This is the screw blade for the right-hand half of a snow auger, made in half turns.

The blades are joined to a tube of 70 mm outside diameter. On this side they cover 400 mm of its length, as two parallel starts of four half turns each, laid end to end. Seen from the outer end the auger turns clockwise at 860 rpm, and snow must travel away from the viewer, to the paddles in the middle. The housing's nearest wall is 157 mm from the axis. The blade should break crusted snow as well as move loose snow.

At the motor's peak each half turn is pushed along the axis with about 200 N, roughly 100 mm from the centre. Lumps of ice can hit harder locally. Salt and grit wear the surface. Each machine takes eight of these half turns, and 30 machines are built a year. That makes 240 a year.

Four half turns in 400 mm give 100 mm each, a lead of 200 mm. For the given rotation, the helix must be left-handed to carry snow inward.

The blank is a half ring cut by laser from 3 mm mild steel, pressed to its lead and trimmed. It is then welded along the tube and coated with the auger. Laser cutting gives the toothed edge at no extra cost, and 240 a year don't justify a blanking die.

The outer edge has six teeth to the half turn. They rise slowly from 132 to 150 mm radius and fall off steeply, so they bite into crust. The tips clear the housing by 7 mm.

At the tube the blade is about 148 mm long, measured along the helix. The 200 N, 65 mm further out, bend it by 13 N m: 13 N m / 222 mm³ = 59 MPa. A block of ice may still bend a tip, but mild steel can be straightened.

CAD program (CadQuery, mm):

```python
"""Flight right."""

import math
import cadquery as cq

AUGER_D = 300
AUGER_ROOT_D = 264
AUGER_TUBE_D = 70
FLIGHT_T = 3
FLIGHT_LEAD = 200
FLIGHT_TEETH = 6


def polar(r, degrees):
    return (r * math.cos(math.radians(degrees)), r * math.sin(math.radians(degrees)))


def flight_outline():
    """The toothed edge of half a turn, seen along the axis."""
    step = 180 / FLIGHT_TEETH
    return [polar(d / 2, (k + part) * step) for k in range(FLIGHT_TEETH) for d, part in ((AUGER_ROOT_D, 0), (AUGER_D, 0.75))] + [polar(AUGER_ROOT_D / 2, 180)]


def flight_section(r0, r1, way):
    """The upper or lower side of the flight in a plane through the axis: sheet of one thickness lies steeper near the tube."""
    return [(r, way * FLIGHT_T / 2 * math.hypot(1, FLIGHT_LEAD / math.tau / r)) for r in (r0 * (r1 / r0) ** (k / 5) for k in range(6))]


def make_flight_left():
    r0, r1 = AUGER_TUBE_D / 2 + 0.1, AUGER_D / 2 + 3
    upper, lower = flight_section(r0, r1, 1), flight_section(r0, r1, -1)
    path = cq.Wire.makeHelix(FLIGHT_LEAD, FLIGHT_LEAD / 2 - 0.1, r0)
    teeth = (
        cq.Workplane("XY")
        .polyline([(AUGER_ROOT_D / 2, -10), *flight_outline(), (-AUGER_ROOT_D / 2, -10)])
        .close()
        .extrude(FLIGHT_LEAD, both=True)
    )
    return (
        cq.Workplane("XZ")
        .moveTo(*upper[0])
        .spline(upper[1:], includeCurrent=True)
        .lineTo(*lower[-1])
        .spline(lower[-2::-1], includeCurrent=True)
        .close()
        .sweep(path, isFrenet=True)
        .intersect(teeth)
    )


result = make_flight_left().mirror("XZ")
```
